Three pins carry a crashed robot joint while an operator turns it back to its home position. Each sits in a tempered steel disc that offers an 8 mm spot face, and above it a 5 mm hole, 6 mm deep and countersunk to 5.6 mm. At the outermost pin the disc's sloping underside cuts the spot face short, 2.9 mm outward from the pin's axis. The pin's end must stand 6 mm below the spot face.

That end slides on a hard, flat, greased track; the three together carry up to about 300 N, from return springs and a hanging 25 kg tool. At home it sinks 2.7 mm into a 90° dimple, at least 13.4 mm wide at the mouth, without touching. If a twisted tool tilts onto its stop, the pin takes an axial blow estimated at up to 8 kN, and it must not be driven back. We need 1,200 a year.

The blow decides the shape. A press fit alone could slip, so a 7 mm head bears on the spot face: 8 kN on the 13.9 mm² outside the countersink is about 580 MPa, and on the 12.3 mm² left at the outermost pin about 650 MPa, which tempered 42CrMo4 carries. The 5.03 mm shank only keeps the pin from dropping out, and it ends flush with the disc.

The tip is a 3.4 mm flat, which sees 8,000 / 9.1 = 880 MPa and also slides, so it is induction-hardened and ground. A 45° chamfer of 1.8 mm leads up to the head. It has the dimple's own slope, so the pin slides in and out without catching, and clears the wall at home.

The pin is round throughout, turned from bar and parted off.

CAD program (build123d, mm):

```python
"""Rider: one of the three pins, from its sliding end at z = 0 upward; its head meets the spot face at z = 6."""

from build123d import *

CHAMFER = 0.5
PRESS = 0.03  # interference of the shank in its hole
RIDER_D, RIDER_L = 5, 12
RIDER_HEAD_D = 7
RIDER_HEAD_L = 6
RIDER_TIP_D = 3.4


def chamfered(corners):
    """The points of an outline whose corners are (r, z) or (r, z, chamfer)."""
    points = []
    for k, (r, z, *size) in enumerate(corners):
        if not size:
            points.append((r, z))
            continue
        for other in (corners[k - 1], corners[(k + 1) % len(corners)]):
            step = (Vector(*other[:2]) - Vector(r, z)).normalized() * size[0]
            points.append((r + step.X, z + step.Y))
    return points


def half_section(corners):
    with BuildSketch(Plane.XZ) as section:
        Polygon(*chamfered(corners), align=None)
    return section.sketch


RIDER_SECTION = [
    (0, 0),
    (RIDER_HEAD_D / 2, 0, (RIDER_HEAD_D - RIDER_TIP_D) / 2),
    (RIDER_HEAD_D / 2, RIDER_HEAD_L),
    ((RIDER_D + PRESS) / 2, RIDER_HEAD_L),
    ((RIDER_D + PRESS) / 2, RIDER_L, CHAMFER),
    (0, RIDER_L),
]

with BuildPart() as rider:
    revolve(half_section(RIDER_SECTION), Axis.Z)

result = rider.part
```
